Three motor leads leave a drone's motor through a slot in two stacked aluminium parts. Vibration would saw their insulation on the edges. Design the lining.

- Datum: the inner ceiling of the hollow motor mount.
- The slot is 20 × 9 mm with round ends. It runs through 4 mm of mount and then the motor base, which is 7 mm thick along the slot's inner half and 3 mm along its outer half.
- The motor's winding begins 12 mm from the datum, right over the slot.
- Three leads, each 4 mm across, lie side by side and span 13 mm.
- The lining goes in from the mount's hollow side and must not slip through toward the winding.
- On the hollow side, 3 mm of height and 3 mm round the slot are free.
- It carries no load but the leads' rubbing.
- Eight motors per aircraft make 400 a year.

The job is a smooth, insulating edge through both metal parts. At 400 a year, a part this small prints cheaply in PA12 by the batch, and no mould is needed.

The sleeve is 19.8 × 8.8 mm outside, 0.1 mm clear of the slot all round for adhesive. A 1 mm wall leaves 17.8 × 6.8 mm inside, enough for three 4 mm leads in a row.

It is 11 mm long, the two metal thicknesses at their greatest. It covers the joint between mount and base, where a step could cut, and stops 1 mm short of the winding.

A flange 1 mm thick and 1.5 mm wider than the slot all round rests on the mount's ceiling. It stops the sleeve from travelling toward the motor and covers the slot's edge where the leads turn.

Both inner edges of the sleeve are rounded, because the leads would rub on a square corner where they turn at the flange. That edge has a 1 mm radius, which still leaves 1 mm of material behind it. The edge at the winding has 0.5 mm, half the wall.

CAD program (CadQuery, mm):

```python
"""Lead guard. Lines the slot through mount and motor base, so that the phase leads don't chafe. z = 0 is the mount's ceiling"""

import cadquery as cq

SPINE_W = 14
PAD_W = 18
LEAD_SLOT, GUARD_WALL = (31, 9, 20), 1  # way for the phase leads: from the rotor axis, width, length; and its liner
BASE_BOSS = (62, 7)
GUARD_ROUNDS = (1, 0.5)  # radii of the liner's inner edges: at the flange, where the leads turn, and at the winding


def lead_slot(inset=0):
    return (
        cq.Workplane("XY")
        .center(-LEAD_SLOT[0], 0)
        .slot2D(LEAD_SLOT[2] - 2 * inset, LEAD_SLOT[1] - 2 * inset, 90)
    )


guard = (
    lead_slot(0.1).extrude(PAD_W - SPINE_W + BASE_BOSS[1])
    .union(lead_slot(-1.5).extrude(-GUARD_WALL))
    .cut(lead_slot(0.1 + GUARD_WALL).extrude(PAD_W, both=True))
)
for end, radius in zip(("<Z", ">Z"), GUARD_ROUNDS):  # the lowest face, then the highest
    rim = guard.faces(end).val().innerWires()[0]
    guard = guard.newObject(rim.Edges()).fillet(radius)

result = guard
```
